This part carries one pair of guide rollers that keep a transfer car on its rail. Take the rail's middle as x = 0 and the floor as z = 0.

The rail bar is 50 wide and reaches from z = 10 to 30, on a wider foot. The rollers are cam followers, 35 in diameter, one on each side of the bar with 0.5 mm of play. Each hangs 19.6 below its shoulder, which is 27 across. Its 16 mm stud rises 32.5 above the shoulder, and the last 17 are threaded for a nut 14.8 high. The part joins the flat end of a wheel housing, which spans x = -55 to 45 and starts at z = 35.

Expect 2 kN sideways on one roller. The rollers must line up with the wheels to within their play, although the chassis shrinks in welding. Each car has two, so 40 a year.

The stud fixes the thickness. Its thread starts 15.5 above the shoulder, so a thinner block would leave the nut without thread to clamp. Above 17.7 the nut would no longer be filled. I take 16 mm, a stock flat.

The block is S235 bar, 50 x 16, sawn to 130 and welded to the housing's end. The holes lie 43 either side of the rail's middle: half the bar, 0.5 of play and the roller's radius. That leaves 22 from each hole to the block's end, so the 27 mm shoulder stands fully on steel.

With its underside level with the housing at z = 35, the rollers hang down to 15.4. They clear the rail foot by about 5 and still bear on the bar's side.

Both holes are drilled and reamed to 16 only after welding, in line with the wheels. Drilled earlier, they would move with the weld shrinkage and use up the 0.5 mm of play.

The part in build123d (millimetres):

```python
"""Roller block. Its origin is the block's middle: x = 0 is the rail's middle, but z = 0 lies 43 above the floor."""

import math
from collections import namedtuple
from build123d import *

UP = (0, 0, 1)
BOTH = (-1, 1)
ON = (Align.CENTER, Align.CENTER, Align.MIN)
Bore = namedtuple("Bore", "at way d depth kind blind sink", defaults=("clear", 0, 0))
PITCH = {3: 0.5, 4: 0.7, 5: 0.8, 6: 1, 8: 1.25, 10: 1.5, 12: 1.75, 14: 2, 16: 2, 20: 2.5}  # ISO 261 coarse
BAR_W = 50
ROLLER_D = 35
ROLLER_STUD = 16
ROLLER_PLAY = 0.5  # two pairs of rollers hold the left rail between them; the right wheels run free, so the gauge may be 10 out
ROLLER_X = BAR_W / 2 + ROLLER_PLAY + ROLLER_D / 2  # from the rail's middle
BLOCK_L, BLOCK_W, BLOCK_T = 130, 50, 16
BLOCK_HOLES = [Bore((s * ROLLER_X, 0, -BLOCK_T / 2), UP, ROLLER_STUD, BLOCK_T, "ream") for s in BOTH]


def facing(at, z_dir, x_dir=None):
    """A place whose z points along z_dir."""
    return Location(Plane(origin=at, x_dir=x_dir, z_dir=z_dir))


def drill(holes):
    """Cuts a list of holes into the part being built; threads are plain, at the major diameter."""
    for hole in holes:
        with Locations(facing(hole.at, hole.way)):
            Cylinder(hole.d / 2, hole.blind or hole.depth, align=ON, mode=Mode.SUBTRACT)
            if hole.blind:
                core = round(hole.d - PITCH[hole.d], 1) / 2
                Cylinder(core, hole.depth, align=ON, mode=Mode.SUBTRACT)
                with Locations((0, 0, hole.depth)):
                    Cone(core, 0, core / math.tan(math.radians(59)), align=ON, mode=Mode.SUBTRACT)
            if hole.sink:
                Cone(hole.sink / 2, 0, hole.sink / 2, align=ON, mode=Mode.SUBTRACT)


with BuildPart() as block:
    Box(BLOCK_L, BLOCK_W, BLOCK_T)
    drill(BLOCK_HOLES)

result = block.part
```
